Two wires hold up a microscope's condenser, and this piece turns them from level to vertical inside a hollow column.

- Datum: the axis of a fixed 6 mm steel pin, and the column's middle plane.
- Wires: 0.6 mm, 12 mm either side of the middle. They arrive 7.5 mm above the axis and leave 7.5 mm behind it, measured to their centres. They arrive level but not parallel: each closes in on the middle plane at 6.3°.
- Cavity: side walls 38 mm from the middle, roof and floor 10 mm from the axis, with 3 mm radii where the sides meet the roof and floor.
- The condenser weighs about 15 N, and either wire may have to carry all of it. Travel is 88 mm, by hand.
- A slack wire must not leave its track.
- No oil may drip on the optics below.
- 400 are needed each year.

Acetal runs dry on a steel pin, which settles the oil question. One long roller serves both wires and spans the cavity, so no spacers are needed. At 75.6 mm it has 0.2 mm of play at each end.

The grooves are 14.4 mm across at the bottom, which puts the wire's centre on 15 mm. They are 2 mm wide because the wires come in aslant: from mid-groove a wire strays 0.64 mm sideways before it is past the rims, and has 0.7 mm. The roller's end play is more than the 0.06 mm left, so a wire can still rub on its outer rim, with up to 15 × sin 6.3° = 1.6 N. The grooves' edges are drawn sharp and must be rounded by 0.5 mm, or the wire may cut into them. The rims are 19 mm across and pass 0.5 mm under the roof. A 0.6 mm wire can't slip through that gap. The ends step down to 12 mm, which clears the cavity's corner radii.

With one wire loaded, the pin sees 15 × √2 = 21 N. Over 6 × 75 mm that is only 0.05 MPa, so a plain 6.1 mm bore is bearing enough. All of it is turned from rod.

CAD program (FreeCAD, mm):

```python
"""Pulley. Its rims run close under the column's roof, which keeps slack wires in their grooves."""

import FreeCAD as App
import Part
from FreeCAD import Vector

WINCH_DRUM = 15
WIRE = 0.6
WIRE_X = 12


def stepped(z, *steps):
    """A solid of steps (diameter, up to z)."""
    cylinders = []
    for d, end in steps:
        cylinders.append(Part.makeCylinder(d / 2, end - z, Vector(0, 0, z)))
        z = end
    return cylinders[0].multiFuse(cylinders[1:]).removeSplitter()


grooves = [step for x in (-WIRE_X, WIRE_X) for step in ((19, x - 1), (WINCH_DRUM - WIRE, x + 1))]
part = stepped(-37.8, (12, -34), *grooves, (19, 34), (12, 37.8))
bore = Part.makeCylinder(6.1 / 2, 76, Vector(0, 0, -38))

result = part.cut(bore)
Part.show(result)
```
